Each of three axes in a small robot is pulled by a toothed belt. Nine belt teeth lie in the grooves of an anchor block, and this part keeps them there.

- Belt: 15 mm wide, smooth back toward this part.
- The anchor's face is 28 mm long. It has four M3 threads, ±10.5 mm along the belt and ±11.5 mm across it, measured from the belt's middle.
- The carriage lies 16 mm to one side of the belt's middle and the fixed bed 16 mm to the other. Neither may be touched.
- On the vertical axis a spring runs 4.1 mm from the belt's back, within ±6 mm of its centre line.
- The belt pulls with up to 125 N along its length; the grooves take that pull.
- The same part must serve all axes: 1,200 a year.

The grooves carry the pull, so this only has to press evenly on the belt's back. A flat plate does that, laser cut from 3 mm DC01 and zinc plated. It needs no bend and no machining.

- Thickness: 3 mm of the 4.1 mm beside the spring leaves 1.1 mm clear. The screw heads sit beyond the spring's ±6 mm.
- Height: carriage and bed are 32 mm apart. At 30.5 mm the plate keeps 0.75 mm from each.
- Length: 29 mm covers the anchor's 28 mm face and all nine teeth.
- Four 3.4 mm holes at ±10.5 and ±11.5 mm put the screws outside the belt, with 20 mm between their shanks for its 15 mm width.
- Corners have a 1 mm radius.

The plate is the same either way round, so it cannot be fitted wrongly.

The model, in CadQuery:

```python
"""Belt clamp."""

import cadquery as cq

CLEARANCE = {3: 3.4, 4: 4.5, 5: 5.5, 6: 6.6}
ANCHOR_L = 28
ANCHOR_H = 31
CLAMP_T, CLAMP_SCREW = 3, (10.5, 11.5)

clamp = (
    cq.Workplane("XY")
    .rect(ANCHOR_L + 1, ANCHOR_H - 0.5)
    .extrude(CLAMP_T)
    .edges("|Z")
    .fillet(1)
    .faces(">Z")
    .workplane(origin=(0, 0, CLAMP_T))
    .rarray(2 * CLAMP_SCREW[0], 2 * CLAMP_SCREW[1], 2, 2)
    .hole(CLEARANCE[3])
)

result = clamp
```
